This is the cable end of a welded sheet-steel switch case, standing proud of a recessed back panel. The case hangs from it and from a matching pan at the far end.

Measured from the outer corner of end wall and rear face (x along the case, y forward, z from mid-height):
- Close the end from y = 0 to 260, and the rear from x = 0 to 250.
- Back panel: its flange, from y = 25 to 51.5, welds against this part at x = 250.
- Top and bottom walls: inner faces at z = ±248.5; their 18 mm lips lap outside this part and are welded.
- Hook brackets weld to the outside of the end wall; the upper one carries up to 700 N.
- M8 strap screws through the rear at x = 146, z = ±218.
- M6 earth lug screw through the rear at x = 26, z = 225.
- Self-clinching M6 earth stud in the end wall at y = 215, z = 150.
- Yearly need: 400.

One folded strip does the whole job: end wall 260 mm deep, rear face 250 mm wide, then a 51.5 mm return that meets the back panel's flange. Load from the hook brackets therefore reaches the back panel through continuous metal, with welds only at the laps.

It is 1.5 mm DC01, laser-cut and folded; at 400 a year that avoids a press tool. All bends run the same way and share one radius, so the brake needs one set-up. The pan is 494 mm high, which leaves 1.5 mm to the inner face of each wall, so it slips between them before welding.

The strap holes are 9 mm for M8 and the earth lug's hole 6.6 mm for M6. The end wall has a 6 mm hole for the clinched stud. All of them lie in flat areas, away from the bends. The pan is powder coated with the welded case. Powder insulates, so coated all over it would give the earth lug and the stud's ring terminal no sure contact with the case. The inner face is therefore masked before coating and stays bare under the lug (x = 15 to 59, z = 213 to 237) and in a 14 mm circle round the stud, whose thread is masked too. The lug's foot is 40 x 20 mm; 2 mm to spare all round keeps it off the coating's edge. Contact grease, put on before the lug and the ring, keeps the bare steel from rusting.

The part in OpenSCAD (millimetres):

```openscad
// Load pan.

$fn = 96;

DEPTH = 260;
HALF = 250;
T = 1.5;  // sheet, bent at a radius of T
BEND = 3; // the outside radius
RECESS_X = 250;
RECESS_Y = 50;
STRAP_Z = 218;
STRAP_SCREW_X = 146;
EARTH_AT = [26, 225];   // inner face masked from powder, x = 15 to 59, z = 213 to 237
CASE_STUD = [215, 150]; // thread masked too, and a 14 mm circle of the inner face

eps = 0.1;

// Area between the walls and above the floor, set in from the outside of the sheet.
module inside(inset) {
    offset(r = BEND - inset)
        translate([BEND, BEND])
            square([RECESS_X - 2 * BEND, DEPTH]);
}

// Bent sheet: the full wall at x = 0, the floor and the low wall at the recess.
module section() {
    difference() {
        inside(0);
        inside(T);
        translate([-eps, DEPTH])
            square([RECESS_X + 2 * eps, 3 * BEND]);
        translate([RECESS_X / 2, RECESS_Y + T])
            square([RECESS_X, DEPTH]);
    }
}

// Holes square to the XY plane, as far as reach to both sides of it.
module holes(d, points, reach = 600) {
    for (p = points)
        translate(p)
            cylinder(d = d, h = 2 * reach, center = true);
}

difference() {
    translate([0, 0, BEND - HALF])
        linear_extrude(height = 2 * (HALF - BEND))
            section();
    rotate([90, 0, 0]) {
        holes(9, [for (z = [-STRAP_Z, STRAP_Z]) [STRAP_SCREW_X, z]]);
        holes(6.6, [EARTH_AT]);
    }
    rotate([90, 0, 90])
        holes(6, [CASE_STUD], 5);
}
```
